All distances are from the inner face of a trolley's side plate.
- The axle stands out from the plate on one side only and carries a travel wheel that runs on a rail's lower flange. It doesn't turn.
- Plate: 15 mm thick, bored 32 mm.
- Wheel bearing: double-row ball bearing 40 × 80 × 30.2, centred 71 mm inboard. Its inner ring must be held both ways and come off for service.
- Room: the rail's web is 114 mm inboard. Outside the plate, 50 mm are free before a gearmotor.
- Load: about 9 kN, 74 mm inboard, with the debris at the machine's heavier end; take 10 kN for shocks.
- Weather: outdoors, wet, -10 to 45 °C.
- Quantity: 96 a year.

An overhung axle lives by its root. There the moment is 10 × 74 = 740 N m. A 50 mm body sees 740,000 / (π × 50³ / 32) = 60 MPa, and its end makes a broad shoulder against the plate.

A 32 mm seat, 13 mm long, centres the axle in the plate without reaching through it. An M24 thread beyond it lets a nut pull the shoulder tight, so that the clamped face and not the seat takes the moment. That face is a ring from 32 to 48 mm, and 740 N m would open it at any pull below 740,000 × 8 × 48 / (48² + 32²) = 85 kN. So the nut is tightened to 600 N m, which gives about 600 / (0.2 × 0.024) = 125 kN. The nut's own face is only 33 mm across, hardly more than the bore, and a 4 mm washer under it would bend into the bore at that pull. So I ask the trolley's designer for one of 25 × 50 × 10, which with the 21.5 mm nut takes 31.5 mm outside the plate. The thread is 32 mm long to suit. The thread ends in a 20 mm undercut, the thinnest section, which bears the nut's full pull. At 125 kN it sees 400 MPa, and about 520 with the twist of tightening. That is why I choose 42CrMo4, quenched and tempered to a yield of 650 MPa. The end stands 36 mm outside the plate, 4.5 mm past the nut and inside the 50 allowed.

At the wheel's end the bearing sits on 40 mm against the body's shoulder. A groove for a DIN 471 circlip holds its other side, so once the side plate is off the trolley the wheel comes off without loosening the axle. With the trolley whole it can't: the opposite wheel stands 46 mm away, and a wheel needs up to 81 mm to clear the axle.

The axle is turned from bar and gets a zinc flake coat with its fits masked.

The part in FreeCAD (millimetres):

```python
"""Wheel axle. z runs outward from its wheel end; the side plate's inner face lies at z = 92."""

import math
import FreeCAD as App
import Part
from FreeCAD import Vector

WHEEL_BEARING = (40, 80, 30.2)  # 3208-2RS
AXLE_SEAT_D = 32
WHEEL_AXLE = dict(outside=[(40, 4.1), (37.5, 1.9), WHEEL_BEARING[::2], (50, 55.8), (AXLE_SEAT_D - 0.04, 13), (20, 6), (24, 32)])  # groove for DIN 471 40; M24 nut on a washer 25 x 50 x 10, tightened to 600 N m


def outline(corners):
    points = [Vector(x, 0, z) for x, z in corners]
    return Part.Face(Part.makePolygon(points + points[:1]))


def is_groove(steps, k):
    return 0 < k < len(steps) - 1 and steps[k][1] <= 12 and all(steps[n][0] > steps[k][0] for n in (k - 1, k + 1))


def contour(steps, edge):
    """(radius, z) along an outside. Ends and shoulders have lead-in chamfers; grooves stay square."""
    points, z = [], 0
    for k, (diameter, length) in enumerate(steps):
        r = diameter / 2
        for other, at, way in ((k - 1, z, 1), (k + 1, z + length, -1)):
            other += (other - k) * is_groove(steps, other)
            rise = r - steps[other][0] / 2 if 0 <= other < len(steps) else math.inf
            size = max(0, min(edge, rise / 2, length / 4))
            points += [(r - size, at), (r, at + way * size)][::way] if size else [(r, at)]
        z += length
    return points


def half_section(outside, edge=1):
    """What a turned piece is revolved from."""
    skin = contour(outside, edge)
    core = [(0, 0), (0, skin[-1][1])]
    return outline(skin + core[::-1])


piece = half_section(**WHEEL_AXLE).revolve(Vector(0, 0, 0), Vector(0, 0, 1), 360)

result = piece
Part.show(result)
```
